Background: a small ornamental telegraph has a handle on each face, pushed round by a fingertip to pick an order on a dial. Radii are from the pivot.

- Spindle end: 4.55 mm across with two flats 3.47 mm apart, 2.8 mm long, on a 5.93 mm shoulder. The flats lie square to the handle's direction. Across the flats, hole and spindle can stray 0.13 mm together.
- An M2.5 screw with a 5.3 mm head clamps the hub.
- The dial's orders are 25.5 degrees wide and lie between radii 10.4 and 20 mm. Each has a triangle, tip inward at 16.8 mm. One order must be framed and pointed at.
- The dial's rim has a radius of 25 mm; the grip must lie beyond it and end within 45 mm.
- Weight times its distance from the pivot: at most 1.25 N mm.
- 30 N on the grip, square to the dial, must not bend it.
- Polished, steam-age look.
- 3,000 a year.

Half-hard C260 brass sheet, 3.04 mm thick, is stiff, polishes well and can be laser cut without a press tool. The hole is broached to 4.6 mm with flats 3.6 mm apart, so the hub always goes on. The play this leaves is taken up by lining up the handles before clamping.

From a 10 mm hub two arms spread round a window that widens from 3.6 to 7.8 mm, much as an order does. A point at its outer end meets the triangle. Beyond a waist with two small ears, a grip 5.2 mm wide runs from 28.3 to 39 mm, clear of the rim.

The arms are weakest at the window's inner end, where they total 4.3 mm. There 30 N at mid-grip gives 30 × 29 / (4.3 × 3.04² / 6) = about 130 MPa, well below yield. The window also saves weight: 6.7 g centred 17 mm out is 1.1 N mm. Corners are rounded for the finger and for buffing.

The model, in CadQuery:

```python
"""Handle."""

import math
import cadquery as cq

HANDLE_T = 3.04
HUB_D, ROOT_W, REACH = 10, 7.5, 39
FRAME_W, FRAME_H = 12.3, 20
NOTCH_W, NOTCH_H = 6.8, 22.8
EAR_W, EAR_H = 9, 25.5
TAB_W, TAB_H, TAB_R, CORNER_R = 5.2, 28.3, 1, 0.6
SILL_W, SILL_H = 3.6, 4.6
WINDOW_W, WINDOW_H, WINDOW_R = 7.8, 20.3, 1
POINT_W, POINT_H, POINT_R = 3.8, 17.4, 0.4
KEY_D, KEY_FLATS = 4.6, 3.6  # the hubs' broached holes, with two flats


def corners(body, *points):
    """The body's upright edges at the points."""
    return body.edges("|Z").filter(
        lambda e: any(math.hypot(e.Center().x - x, e.Center().y - y) < 0.01 for x, y in points)
    )


def both_sides(points):
    return points + [(-x, y) for x, y in reversed(points) if x]


root = (ROOT_W / 2, math.sqrt(HUB_D**2 - ROOT_W**2) / 2)
edge = [root, (FRAME_W / 2, FRAME_H), (NOTCH_W / 2, NOTCH_H), (EAR_W / 2, EAR_H), (TAB_W / 2, TAB_H)]
window = [(SILL_W / 2, SILL_H), (WINDOW_W / 2, WINDOW_H), (POINT_W / 2, WINDOW_H)]

handle = (
    cq.Workplane("XY")
    .polyline(both_sides(edge + [(TAB_W / 2, REACH)]))
    .threePointArc((0, -HUB_D / 2), root)
    .close()
    .polyline(both_sides(window + [(0, POINT_H)]))
    .close()
    .extrude(HANDLE_T)
)
handle = corners(handle, *both_sides(edge + window[:1])).fillet(CORNER_R)
handle = corners(handle, *both_sides(window[1:])).fillet(WINDOW_R)
handle = corners(handle, *both_sides([(TAB_W / 2, REACH)])).fillet(TAB_R)
handle = corners(handle, (0, POINT_H)).fillet(POINT_R)

# hole for the spindle's tenon
key = (
    cq.Workplane("XY")
    .circle(KEY_D / 2)
    .extrude(HANDLE_T)
    .intersect(cq.Workplane("XY").rect(HUB_D, KEY_FLATS).extrude(HANDLE_T))
)

result = handle.cut(key)
```
